The payload of a gimbal motor bolts to this turning piece, which also carries the magnet ring. Heights run from the output face.

- Load: four M4 screws on a 30 mm circle or four on 44 mm, on the same radii. Worst case 80 N across the axis, 100 mm in front of the face, with the shaft turning.
- Bearings: 17 mm bore, at 9–16 and 29.5–36.5, bonded, preloaded with 115 N. A hanging load must not pull the shaft out.
- Magnet ring: steel, bore 64.7, outside 68, seated at 6. A magnet cage stands on the rim at 9.
- Coils: down to 8.5, between 20 and 29 mm radius. No screw may reach them.
- Magnets and stator stack: both at 10–35 once the rotor is home.
- Sensor plug: 12.54 mm across, its collar seated at 38.7.

The front bearing has to guide the rotor while the magnets pull it in. −20 to 40 °C; 1,500 a year; keep it light.

Plate and shaft are one piece of 6061-T6, so journal, shoulder and ring seat come from one chucking and run true. It is then milled and anodised black.

The journal is 16.98 mm all along, so the front bearing guides it until it is home. Its end is already 4.7 mm into that bearing when the magnets reach the stack, 25 mm short of home. With the 12.6 mm bore, bending at the shoulder is 80 × 109 / 335 mm³ = 26 MPa. A 0.3 mm fillet eases the corner. A groove behind the rear bearing takes a circlip, which holds a hanging load.

Four pockets leave a 1.2 mm web and four ribs, 8 mm wide and 7.5 mm high, 1 mm below the coils. The M4 threads sit in the ribs, 5.6 mm deep over a 0.8 mm floor. At its inner hole a rib sees 182 N × 7 mm / 37.5 mm³ = 34 MPa.

The ring seat is 64.79 mm, a 0.09 mm press. Cooling to −20 °C takes about 0.03 mm of that.

The part in CadQuery (millimetres):

```python
"""End plate and shaft. Output flange and hollow shaft, in one piece. Origin: the middle of the output face.
The journal has one size all along, so the front bearing guides the rotor from before the magnets reach the stack until it is home."""

import cadquery as cq

BODY_D = 68
EDGE = 0.3                      # edge break and lead-in
PATTERN = 45                    # the bolt patterns and the ribs stand at this angle to the x axis
MOUNT_CIRCLES = (30, 44)
BEARING_BORE = 17
BEARING_W = 7
BEARING_FIT = 0.02                                                     # room for the retaining compound
JOURNAL_D = BEARING_BORE - BEARING_FIT
FRONT_Z, BEARING_SPAN = 9, 20.5
CLIP_T, CLIP_GROOVE_D, CLIP_GROOVE_W, CLIP_MARGIN = 1, 16.2, 1.1, 1.2  # DIN 471 17 x 1
REAR_Z = FRONT_Z + BEARING_SPAN
CLIP_Z = REAR_Z + BEARING_W
RING_BORE, RING_Z, RING_PRESS = 64.7, 6, 0.09                          # still tight at -20 C
FACE_T, WEB_T, RIB_W, RIM_BORE = 7.5, 1.2, 8, 62.6                     # the coil heads pass 1 over the ribs
POCKET_FROM, POCKET_TO, POCKET_R = 12, 31, 5
OUTPUT_THREAD, OUTPUT_PITCH, OUTPUT_BEVEL = 4, 0.7, 1
OUTPUT_TAPPED, OUTPUT_DRILLED = 5.6, 6.7                               # blind, so that no screw reaches the winding; screws may enter 5 mm
SHAFT_BORE = 12.6
SHOULDER_D, SHOULDER_R = 20, 0.3                                       # 26 MPa of bending under the rated load, under 70 in the fillet
SHAFT_END_Z = CLIP_Z + CLIP_T + CLIP_MARGIN


def half_section(*corners):
    """The section of a turned piece, through (diameter, z) corners; a third number breaks that corner by so much."""
    points = [cq.Vector(c[0] / 2, c[1]) for c in corners]
    outline = []
    for k, (corner, here) in enumerate(zip(corners, points)):
        neighbours = (points[k - 1], points[(k + 1) % len(points)])
        outline += [here + (other - here).normalized() * corner[2] for other in neighbours] if len(corner) > 2 else [here]
    return cq.Workplane("XZ").polyline(outline).close()


def pocket_body():
    """A pocket of the end plate, between the ribs along +x and +y."""
    quadrant = cq.Workplane("XY").box(BODY_D, BODY_D, BODY_D, centered=False).translate((RIB_W / 2, RIB_W / 2, 0))
    return (
        cq.Workplane("XY", origin=(0, 0, WEB_T))
        .circle(POCKET_TO)
        .circle(POCKET_FROM)
        .extrude(FACE_T - WEB_T)
        .intersect(quadrant)
        .edges("|Z")
        .fillet(POCKET_R)
    )


spigot_d = RING_BORE + RING_PRESS
plate = half_section(
    (SHAFT_BORE, 0, EDGE), (BODY_D, 0, OUTPUT_BEVEL), (BODY_D, RING_Z), (spigot_d, RING_Z), (spigot_d, FRONT_Z, EDGE), (RIM_BORE, FRONT_Z),
    (RIM_BORE, FACE_T), (SHOULDER_D, FACE_T), (SHOULDER_D, FRONT_Z), (JOURNAL_D, FRONT_Z), (JOURNAL_D, SHAFT_END_Z, EDGE),
    (SHAFT_BORE, SHAFT_END_Z, EDGE)).revolve(360, (0, 0, 0), (0, 1, 0))
plate = (
    plate.edges("%CIRCLE")
    .filter(lambda e: abs(e.radius() - JOURNAL_D / 2) < 1e-3 and abs(e.Center().z - FRONT_Z) < 1e-3)
    .fillet(SHOULDER_R)
)

# groove for DIN 471 17 x 1
groove = (
    cq.Workplane("XY", origin=(0, 0, CLIP_Z + CLIP_T))
    .circle(BEARING_BORE)
    .circle(CLIP_GROOVE_D / 2)
    .extrude(-CLIP_GROOVE_W)
)
plate = plate.cut(groove)

pocket = pocket_body()
for k in range(4):
    plate = plate.cut(pocket.rotate((0, 0, 0), (0, 0, 1), PATTERN + 90 * k))

for circle in MOUNT_CIRCLES:
    holes = cq.Workplane("XY").polarArray(circle / 2, PATTERN, 360, 4)
    plate = plate.cut(holes.circle(OUTPUT_THREAD / 2).extrude(OUTPUT_TAPPED))
    holes = cq.Workplane("XY").polarArray(circle / 2, PATTERN, 360, 4)
    plate = plate.cut(holes.circle((OUTPUT_THREAD - OUTPUT_PITCH) / 2).extrude(OUTPUT_DRILLED))

result = plate
```
